A draw-wire sensor measures how far a robot's actuator has run out. Its 0.8 mm wire needs an anchor on the moving end.

Measure from the flat pad of the clamp that carries the anchor. The wire runs parallel to the pad, 18 mm above it. The pad has an M8 thread, 13 mm deep, directly under the wire's line. With the actuator run in, the sensor's outlet is 18 mm from the thread's axis, along the wire; when the end buffer is pressed flush this shrinks to 8 mm. They must never touch.

The wire pulls with a few newtons only. The place is open to the room and to an occasional splash. Three are needed a year.

A turned C45 pin is enough for a few newtons. What sizes it is the sensor: with the buffer pressed flush, the outlet comes within 8 mm of the axis. A 12 mm body leaves 2 mm there, and 12 mm in normal use.

A 2 mm cross hole, 18 mm up, takes the 0.8 mm wire on its own line, so that the wire stays parallel to the actuator and reads true. The body goes on 5 mm past the hole's centre, to 23 mm. The hole is 1.2 mm wider than the wire, which would slip out of it. So the wire's bare end is passed through, and a ferrule at least 3 mm across is crimped on it behind the post, where it can't follow through the 2 mm hole. To free the wire, it is first gripped between sensor and post, and only then is the ferrule cut off: let go, the bare end would whip back into the sensor, which can hurt someone and ruin the sensor.

Below the shoulder is an M8 shank 11 mm long. The 2 mm next to the shoulder are relieved to 6.4 mm, so the thread can run out and the shoulder can reach the pad. The shank then ends 2 mm short of the bottom of the 13 mm thread.

Screwed tight, the post may stop with its hole facing any way. So it is set with medium thread locker and turned back, by half a turn at most, until the hole points at the sensor. That lifts it by 0.6 mm at most, about the wire's play to each side in the hole.

The part in FreeCAD (millimetres):

```python
"""Wire post."""

import FreeCAD as App
import Part
from FreeCAD import Vector

LEAD_IN = 0.5  # chamfer on bores, spigots and shaft ends
CLAMP_PAD = (62, 22)
WIRE_R = 80
POST_D = 12
POST_THREAD = (8, 11)

top, (thread, length) = WIRE_R - CLAMP_PAD[0], POST_THREAD
thread_r, neck_r, post_r = thread / 2, (thread - 1.6) / 2, POST_D / 2
points = [
    (0, -length),
    (thread_r - LEAD_IN, -length),
    (thread_r, -length + LEAD_IN),
    (thread_r, -2),
    (neck_r, -2),
    (neck_r, 0),
    (post_r - LEAD_IN, 0),
    (post_r, LEAD_IN),
    (post_r, top + 5 - LEAD_IN),
    (post_r - LEAD_IN, top + 5),
    (0, top + 5),
]
section = Part.Face(Part.makePolygon([Vector(r, 0, z) for r, z in points + points[:1]]))
post = section.revolve(Vector(0, 0, 0), Vector(0, 0, 1), 360)

# for the wire; a crimped ferrule, at least 3 across, holds it behind the post
bore = Part.makeCylinder(2 / 2, 2 * POST_D, Vector(-POST_D, 0, top), Vector(1, 0, 0))
post = post.cut(bore)

result = post
Part.show(result)
```
